- Covers the underside of a ceiling filter: keeps a 12 mm finger and a cleaner's hand off the glass paper, and lets 0.27 m³/s of air down evenly.
- The frame's webs stand 1158.6 x 558.6 mm apart. The part lies on flanges that leave an opening of 1134 x 534 mm.
- Heights count from the flanges' top. A ledge round the webs starts at 10.6 mm, and the paper at 11.8 mm.
- The edges are set in resin that reaches 6 mm in from each web. They need at least 3 mm in it, even with the part pushed to one side, and no opening may lie in the resin.
- Load: a 20 N push upward at mid-face must not bring it against the paper.
- Wiped with isopropyl alcohol, in room air of 5 to 40 °C.
- 2,000 a year.

A flat sheet that is mostly holes must still resist a hand. I use 2 mm aluminium 5052-H32, punched and painted white.

The 1,224 slots are all 9 x 41 mm, so one punch makes them. A laser would have to follow 1,224 x 0.1 m = 122 m of edge. A 9 mm width stops a 12 mm finger. The slots open 0.45 m², so the air passes at 0.27/0.45 = 0.6 m/s, with very little loss.

The 2 mm bars between the slots' long sides run unbroken across the short span. There a bar is (1134/534)³ = 9.6 times as stiff as along the length. Cross strips 3 mm wide tie them together. I estimate 6.5 mm of give under 20 N, against 9.8 mm to the paper; this is to be tested.

The outline, 1155.6 x 555.6 mm, leaves 1.5 mm a side for fitting and puts 4.5 mm of edge in the resin. Solid borders of 15.3 mm or more keep the slots clear of it. The paint needs an alcohol wipe test.

CAD program (CadQuery, mm):

```python
"""Face screen."""

import cadquery as cq

GAP = 0.3
FILTER_L = 1170
FILTER_W = 570
WALL = 1.2
KEY_T = 3
RECESS = WALL + KEY_T + GAP
WEB_IN = RECESS + WALL
CHANNEL_L = FILTER_L - 2 * WEB_IN
CHANNEL_W = FILTER_W - 2 * WEB_IN
PACK_PLAY = 1.5
PACK_L, PACK_W = CHANNEL_L - 2 * PACK_PLAY, CHANNEL_W - 2 * PACK_PLAY
SCREEN_T, SLOT, SLOT_PITCH, SLOTS = 2, (9, 41), (11, 44), (102, 12)  # its bars cross the short span

result = (
    cq.Workplane("XY")
    .rect(PACK_L, PACK_W)
    .rarray(*SLOT_PITCH, *SLOTS)
    .rect(*SLOT)
    .extrude(SCREEN_T)
)
```
